A crawler's track is driven by this cross shaft, which takes up to 35 N m from a bevel wheel and passes it to two belt pulleys, one near each end. Measured from the shaft's middle, the wheel sits from 7 to 16.5 mm, the pulleys from 16.5 to 25 mm on both sides, all with hexagon bores 16 mm across flats, and ball bearings of 15 mm bore and 9 mm width follow from 25 to 34 mm. On the side away from the wheel a grease case surrounds the shaft with a 22.5 mm bore, and its lip seal for a 22 mm shaft lies 12.2 to 16.2 mm from the middle; thirty shafts a year are needed, for damp pipes.

Torque enters beside one pulley, and half of it must cross to the other. The hexagon bores carry it without keys, so the shaft needs matching flats and a stop for each part.

I turn it from 303 stainless, which machines easily and doesn't rust under the seal, and mill the flats. A 22 mm collar from −16.5 to 7 mm does three jobs: the seal runs on it, one end stops the far pulley, and the other stops the bevel wheel.

The hexagon is 15.95 mm across flats. It ends 0.3 mm short of each bearing, so the ring seats on the pulley and not on the flats' corners. The journals outside are 15 mm and carry no torque.

A hexagon's torsion modulus is 0.188 times the cube of its width across flats. If one pulley took all 35 N m, the shaft would bear 35,000/(0.188 × 15.95³) = 46 MPa of shear, at the middle of its flats. Annealed 303 yields in shear at about 120 MPa.

The model, in build123d:

```python
"""Drive shaft. Hexagon seats carry the pulleys and the bevel wheel."""

import math
from build123d import *

BEARINGS = {"6900": (10, 22, 6, 13.8), "6001": (12, 28, 8, 17.1), "6002": (15, 32, 9, 20.4), "6005": (25, 47, 12, 32), "6008": (40, 68, 15, 49), "3201": (12, 32, 15.9, 18.4)}
PLAY = 0.05  # running fits, taken off the shaft
BELT_HALF = 25
SHAFT_HEX, PULLEY_SEAT, BEVEL_SEAT = 16, 16.5, 7


def cos(degrees):
    return math.cos(math.radians(degrees))


def sin(degrees):
    return math.sin(math.radians(degrees))


def circle_of(radius, count, start=45, centre=(0, 0)):
    return [(centre[0] + radius * cos(start + 360 * k / count), centre[1] + radius * sin(start + 360 * k / count)) for k in range(count)]


WAYS = {"+X": (1, 0, 0), "-X": (-1, 0, 0), "+Y": (0, 1, 0), "-Y": (0, -1, 0), "+Z": (0, 0, 1), "-Z": (0, 0, -1)}


def across(axis, level):
    return {"X": Plane.YZ.offset(level), "Y": Plane.XZ.offset(-level), "Z": Plane.XY.offset(level)}[axis]


def outline(corners):
    """A polygon; a third number rounds its corner."""
    runs = []
    for before, corner, after in zip([corners[-1], *corners], corners, [*corners[1:], corners[0]]):
        p = Vector(*corner[:2])
        if len(corner) < 3:
            runs.append((p,))
            continue
        a, b = (Vector(*before[:2]) - p).normalized(), (Vector(*after[:2]) - p).normalized()
        half, radius = math.acos(a.dot(b)) / 2, corner[2]
        runs.append((p + a * (radius / math.tan(half)), p + (a + b).normalized() * (radius / math.sin(half) - radius), p + b * (radius / math.tan(half))))
    edges = [Edge.make_three_point_arc(*run) for run in runs if len(run) == 3]
    edges += [Edge.make_line(a[-1], b[0]) for a, b in zip(runs, [*runs[1:], runs[0]]) if (a[-1] - b[0]).length > 1e-6]
    return Face(Wire(edges))


def hexagon(flats):
    return outline(circle_of(flats / 2 / cos(30), 6, 0))


def pad(axis, start, end, sketch, mode=Mode.ADD):
    """Extrudes a sketch between two levels of an axis."""
    extrude([face.moved(across(axis, min(start, end)).location) for face in sketch.faces()], abs(end - start), dir=WAYS["+" + axis], mode=mode)


def section(corners):
    """Half of a round piece as (radius, z); a third number chamfers its corner."""
    points = []
    for before, corner, after in zip([corners[-1], *corners], corners, [*corners[1:], corners[0]]):
        p = Vector(corner[0], 0, corner[1])
        points += [p + (Vector(q[0], 0, q[1]) - p).normalized() * corner[2] for q in (before, after)] if len(corner) > 2 else [p]
    return Face(Wire.make_polygon(points))


def turn(*corners, mode=Mode.ADD):
    revolve(section(corners), Axis.Z, mode=mode)


journal, end = BEARINGS["6002"][0] / 2, BELT_HALF + BEARINGS["6002"][2]
with BuildPart() as part:
    turn((0, -end), (journal, -end, 0.5), (journal, -PULLEY_SEAT), (11, -PULLEY_SEAT, 0.5), (11, BEVEL_SEAT), (journal, BEVEL_SEAT), (journal, end, 0.5), (0, end))
    pad("Z", -BELT_HALF + 0.3, BELT_HALF - 0.3, hexagon(SHAFT_HEX - PLAY))

result = part.part
```
